Users of a 3D printer set how hard its feeder grips the filament by turning this screw with their fingers. It holds a compression spring, 5 mm outside and 3.6 mm inside, against a 6 mm thick lever and ends in an M3 threaded insert, 4 mm long, on the lever's far side. The spring is 11.5 mm long in its normal setting with the lever at rest, and the hole behind the insert's mouth is 10 mm deep. The pull is 15 N in use and about 30 N with the lever open. The lever has a slot 3.4 mm wide for it. Eighty a year are wanted.

Spring, lever and insert take up 11.5 + 6 + 4 = 21.5 mm. A 24 mm stem passes the insert by 2.5 mm, so the user can slacken the spring by that much and still have the full thread engaged. There are 3.5 mm of hole left for tightening.

The stem is 3 mm, which fits the insert and runs freely in spring and slot. The head is 10 mm across and 4 mm high: wide enough for two fingers and a full seat for the spring. Its edges are broken by 0.3 mm. Even 30 N is only about 7 MPa in the thread's core, so strength decides nothing.

Free-cutting steel suits a small turned thread. A stem eight times as long as it is thick would bend away from the tool, so it is turned and threaded in short lengths, close to the chuck. Blackening adds almost no thickness to the thread.

The part in build123d (millimetres):

```python
"""Thumb screw."""

import math
from build123d import *

LEAD_IN = 0.3
THUMB_D = 10
THUMB_H = 4
THUMB_STEM = 3
THUMB_L = 24


def outline(corners, plane=Plane.XY):
    """A sketch through corners (x, y) or (x, y, radius)."""
    with BuildSketch(plane, mode=Mode.PRIVATE) as sketch:
        Polygon(*[p[:2] for p in corners], align=None)
        for radius in sorted({p[2] for p in corners if len(p) > 2}):
            spots = [p[:2] for p in corners if p[2:] == (radius,)]
            fillet([v for v in sketch.vertices() if any(math.dist((v.X, v.Y), p) < 1e-4 for p in spots)], radius)
    return sketch.sketch


r, stem = THUMB_D / 2, THUMB_STEM / 2
with BuildPart() as screw:
    revolve(outline([(0, -THUMB_L), (stem - LEAD_IN, -THUMB_L), (stem, LEAD_IN - THUMB_L), (stem, 0), (r - LEAD_IN, 0), (r, LEAD_IN),
                     (r, THUMB_H - LEAD_IN), (r - LEAD_IN, THUMB_H), (0, THUMB_H)], Plane.XZ))

result = screw.part
```
